A home switch has to notice when a travelling column reaches its rear stop, and this part is what it sees. Measure from the column's rear face, its left edge and its lower end. The column has two M3 threads, 12 and 18.5 mm from the left edge and 60 mm up. At the stop, the inductive switch's face looks right from a plane 4.4 mm right of the left edge; it covers 3.5 to 11.5 mm behind the column and 56 to 79 mm up, and senses steel at 2.5 mm. Its screw sits in the middle of that height and its lead leaves at the top, so it senses at its lower end, from 56 to 64.5 mm up. A fixed cable duct stands 4 mm behind the column there, from 14.5 mm right of the left edge onward, and must not be touched. There is no load; 100 are made a year.

The switch sees steel at 2.5 mm but aluminium only at a fraction of that, so the flag is steel: 1 mm DC01, laser-cut, folded once and zinc plated.

The foot lies flat on the column with two 3.4 mm holes. With its 1 mm and a low button head of 1.65 mm it stands 2.65 mm proud, inside the 4 mm left by the duct.

The lug is folded backward at 5.4 mm from the column's left edge, so it passes the switch at 1 mm. That leaves 1.5 mm of sensing range for play and bending. It reaches 9.5 mm behind the column, past the middle of the switch's face, so the switch is on before the stop is met. The strip is 12 mm high, and 10 mm of that lie within the switch's length, over the full height of its sensing end.

CAD program (build123d, mm):

```python
"""Y flag. The column's left edge is at x = 23, its rear face at y = 50, and its lower end at z = -12."""

from collections import namedtuple
from build123d import *

UP = (0, 0, 1)
RIGHT = (1, 0, 0)
BACK = (0, 1, 0)
CUT = Mode.SUBTRACT
CAP, BUTTON, SUNK = "ISO4762", "ISO7380", "ISO10642"
CLEARANCE = {3: 3.4, 4: 4.5, 5: 5.5}
COUNTERBORE = {3: 6, 4: 8, 5: 10}
HEADS = {CAP: {3: (5.5, 3, 2.5), 4: (7, 4, 3), 5: (8.5, 5, 4)}, BUTTON: {3: (5.7, 1.65, 2), 4: (7.6, 2.2, 2.5)}, SUNK: {3: (6.72, 1.86, 2), 4: (8.96, 2.48, 2.5), 5: (11.2, 3.1, 3)}}  # across, high, key


class Screws(namedtuple("Screws", "standard d length places")):
    """A group of like screws: each place is the seat of a head, with the shank along its -z."""

    def on(self, *frames):
        return self._replace(places=[frame * place for frame in frames for place in self.places])


def grid(xs, ys, zs):
    """All points with these coordinates; each is a number or several."""
    xs, ys, zs = (v if isinstance(v, (tuple, list)) else (v,) for v in (xs, ys, zs))
    return [(x, y, z) for x in xs for y in ys for z in zs]


def facing(out, points):
    """A place at each point whose z looks that way."""
    return [Location(Plane(point, x_dir=BACK if out[0] else RIGHT, z_dir=out)) for point in points]


SENSOR_SIZE = (23, 8, 8.4)
MAST_W = 38
COLUMN_X = (23, 45)
COLUMN_D = 50
FLAG_X, FLAG_Z, FLAG_L, FLAG_T = MAST_W / 2 + SENSOR_SIZE[2] + 1, (42, 54), 9.5, 1  # passes the Y home sensor
FLAG_SCREWS = Screws(BUTTON, 3, 5, facing(BACK, grid((35, 41.5), COLUMN_D + FLAG_T, sum(FLAG_Z) / 2)))


def outline(axis, corners, start):
    """A sketch square to that axis; a corner (u, v, r) is rounded."""
    plane = {"x": Plane.YZ.offset(start), "y": Plane.XZ.offset(-start), "z": Plane.XY.offset(start)}[axis]
    with BuildSketch(plane) as sketch:
        Polygon(*[c[:2] for c in corners], align=None)
        for u, v, r in (c for c in corners if len(c) > 2 and c[2]):
            fillet(sketch.vertices().sort_by_distance((u, v, 0))[0], r)
    return sketch.sketch


def prism(axis, corners, span, mode=Mode.ADD):
    extrude(outline(axis, corners, span[0]), span[1] - span[0], dir={"x": RIGHT, "y": BACK, "z": UP}[axis], mode=mode)


def fold(axis, line, span, t, radii):
    """Bent sheet: the line is one face, the metal lies to its left, and each corner has its inside radius."""
    ways = [(Vector(b) - Vector(a)).normalized() for a, b in zip(line, line[1:])]
    lefts = [Vector(-w.Y, w.X) * t for w in ways]
    near, far = [line[0]], [tuple(Vector(line[0]) + lefts[0])[:2]]
    for k, corner in enumerate(line[1:-1]):
        r, turns_left = radii[k % len(radii)], ways[k].cross(ways[k + 1]).Z > 0
        near.append((*corner, r + t * turns_left))
        far.append((*tuple(Vector(corner) + lefts[k] + lefts[k + 1])[:2], r + t * (not turns_left)))
    prism(axis, [*near, line[-1], tuple(Vector(line[-1]) + lefts[-1])[:2], *far[::-1]], span)


def rod(places, d, span, mode=Mode.ADD):
    """A cylinder along each place's z."""
    with Locations(*[at * Pos(0, 0, sum(span) / 2) for at in places]):
        Cylinder(d / 2, span[1] - span[0], mode=mode)


def hole(places, d, depth):
    rod(places, d, (-depth, 0), CUT)


def clear(screws, sunk=0):
    """Clearance holes, countersunk for sunk heads, or counterbored from that far above the seat."""
    hole(screws.places, CLEARANCE[screws.d], screws.length)
    if screws.standard == SUNK:
        head, high, _ = HEADS[SUNK][screws.d]
        with Locations(*[at * Pos(0, 0, -high / 2) for at in screws.places]):
            Cone(screws.d / 2, head / 2, high, mode=CUT)
    elif sunk:
        rod(screws.places, COUNTERBORE[screws.d], (0, sunk), CUT)


with BuildPart() as flag:
    fold("z", [(FLAG_X, COLUMN_D + FLAG_L), (FLAG_X, COLUMN_D), (COLUMN_X[1], COLUMN_D)], FLAG_Z, FLAG_T, [FLAG_T])
    clear(FLAG_SCREWS)

result = flag.part
```
